This deck carries a floor robot's electronics, about 2.5 kg, under its tower. Origin on its top, midway between the drive wheels; y runs backward; mm.
- Tower posts, hexagon 19, bear on both faces at x ±100, y −60 and 140, joined by M8 studs. Tower load: 100 N, 871 above.
- Grommets for 32 holes: (±118,−12), (0,188). Fan opening 57: (52,150).
- M4 feet above: driver (−187,−125/15); converter (192,−13/73); computer (±81,30); contactors (−209,163), (−151,193), (209,193), (151,163); fuses (±45,246); camera (±22.5,−234); probes (±198,−226/−198); fan (27,175), (77,125); cover brackets x ±220, 7.5 either side of y −150, 97, 133.
- Board, M3: (±105,−212/−132), (±48,−148), (0,−148), (±42,−212).
- A plastic roof lies flat underneath, M4 at (±195,−140/220). Its lip leaves 485 × 565, corners R 108.
- Indoors; 300 a year.

Some 45 fixing points on one flat face suit a laser-cut plate, tapped afterwards. Nuts underneath would foul the plastic roof, so the plate itself must hold the threads. In 5 mm of 6061-T6 aluminium an M4 thread has seven turns.

The tower hardly bends the deck. Its posts stand in line above and below, so the load passes straight through: at most 100 × 871/283 = 308 N at one post, across the diagonal. Each post needs only a 9 mm hole.

The outline is 474 × 554 mm with R 102 corners, which leaves between 5 and 6 mm to the roof's lip along the straight sides. Seven windows with R 18 corners, placed between the fixing points, take out about 0.36 kg. The fan's opening and the three grommet holes are cut in the same pass.

CAD program (FreeCAD, mm):

```python
"""Upper deck. Here z = 0 is its underside; its top, where the brief has its origin, is at z = deck_t."""

import FreeCAD as App
import Part
from FreeCAD import Vector

base_w, base_l, base_r = 500, 580, 115
front_cover_screws = (-150, 97)
rear_cover_screws = (133,)
probe_x = 163
probe_y = -212
tower_y = 40
plate_inset = 13
deck_t = 5
post_thread = 8
grommet_hole = 32
clearance = {3: 3.4, 4: 4.5, 5: 5.5, 6: 6.6, 8: 9}


def grid(dx, dy, x=0, y=0):
    """The corners of a rectangle, or a pair of points if one side is 0."""
    return sorted({(x + i * dx / 2, y + j * dy / 2) for i in (-1, 1) for j in (-1, 1)})


tower_post_pitch = 200
tower_posts = grid(tower_post_pitch, tower_post_pitch, y=tower_y)
side_way_x = 118
side_way_y = -12
rear_way_y = 188
deck_ways = [*grid(2 * side_way_x, 0, y=side_way_y), (0, rear_way_y)]
liner_screws = grid(390, 360, y=tower_y)
cover_bracket_x = 231
cover_foot_screws = grid(0, 15, x=-11)
fan_at = (52, 150)
fan_holes = grid(50, 50)
fan_hole = 57
fan_screws = fan_holes[1:3]
camera_y = -252
camera_foot_screws = grid(45, 0, y=18)
probe_foot_screws = grid(0, 28, x=35)
driver_at, driver_screws = (-187, -55), grid(0, 140)
contactor_x, contactor_y, contactor_screws = 180, 178, [(-15, 29), (15, -29)]
fuse_block_y = 230
fuse_foot_screws = grid(90, 0, y=16)
computer_at, computer_screws = (0, 30), grid(162, 0)
converter_at, converter_screws = (192, 30), grid(0, 86)
board_at = (0, -172)
board_screws = [*grid(210, 80), *grid(96, 0, y=24), (0, 24), *grid(84, 0, y=-40)]
window_r = 18
upper_windows = [(60, 100, [driver_at]), (36, 110, [(-186, 88)]), (56, 90, [(196, -78)]), (44, 50, [(x, -181) for x in (-74, 0, 74)]),
                 (100, 70, [computer_at])]
half_turn = [0, 180]
contactors = [(s * contactor_x, contactor_y, -90 * s) for s in (-1, 1)]  # power sockets fore and aft, the coil's inward
cover_brackets = [(s * cover_bracket_x, y, turn) for s, turn in zip((1, -1), half_turn) for y in (*front_cover_screws, *rear_cover_screws)]
probes = [(probe_x, probe_y), (-probe_x, probe_y, 180)]


def placed(x, y, turn=0):
    return App.Placement(Vector(x, y, 0), App.Rotation(Vector(0, 0, 1), turn))


def spread(places, points):
    """The x and y of a hole pattern at each of several places; a place is its x, its y and, if turned, its angle."""
    spots = [placed(*p).multVec(Vector(*q, 0)) for p in places for q in points]
    return [(v.x, v.y) for v in spots]


def holes(*patterns):
    """Cylinders for round holes; each pattern is a diameter and its points."""
    return [Part.makeCylinder(d / 2, deck_t, Vector(x, y, 0)) for d, points in patterns for x, y in points]


def rounded_plate(w, length, r, x=0, y=0):
    """A plate as thick as the deck, with rounded corners, centred on x and y."""
    u, v = w / 2 - r, length / 2 - r
    arcs = [Part.makeCircle(r, Vector(x + i * u, y + j * v, 0), Vector(0, 0, 1), a, a + 90)
            for i, j, a in ((1, 1, 0), (-1, 1, 90), (-1, -1, 180), (1, -1, 270))]
    edges = []
    for arc, following in zip(arcs, arcs[1:] + arcs[:1]):
        edges += [arc, Part.makeLine(arc.Vertexes[-1].Point, following.Vertexes[0].Point)]
    return Part.Face(Part.Wire(edges)).extrude(Vector(0, 0, deck_t))


def base_outline(inset):
    return rounded_plate(base_w - 2 * inset, base_l - 2 * inset, base_r - inset)


def openings(*boxes, r=10):
    """Rounded rectangular cutters; each box is its width, its length and its centres."""
    return [rounded_plate(w, length, min(r, w / 2 - 0.01, length / 2 - 0.01), x, y) for w, length, centres in boxes for x, y in centres]


unit_screws = [*spread(cover_brackets, cover_foot_screws), *spread([converter_at], converter_screws), *spread([driver_at], driver_screws),
               *spread(contactors, contactor_screws), *spread([(0, fuse_block_y)], fuse_foot_screws), *spread([(0, camera_y)], camera_foot_screws),
               *spread(probes, probe_foot_screws)]

part = base_outline(plate_inset)
part = part.cut(openings(*upper_windows, r=window_r))
part = part.cut(holes((grommet_hole, deck_ways), (fan_hole, [fan_at]), (clearance[post_thread], tower_posts), (3, spread([board_at], board_screws)),
                      (4, [*liner_screws, *unit_screws, *spread([computer_at], computer_screws), *spread([fan_at], fan_screws)])))

result = part
Part.show(result)
```
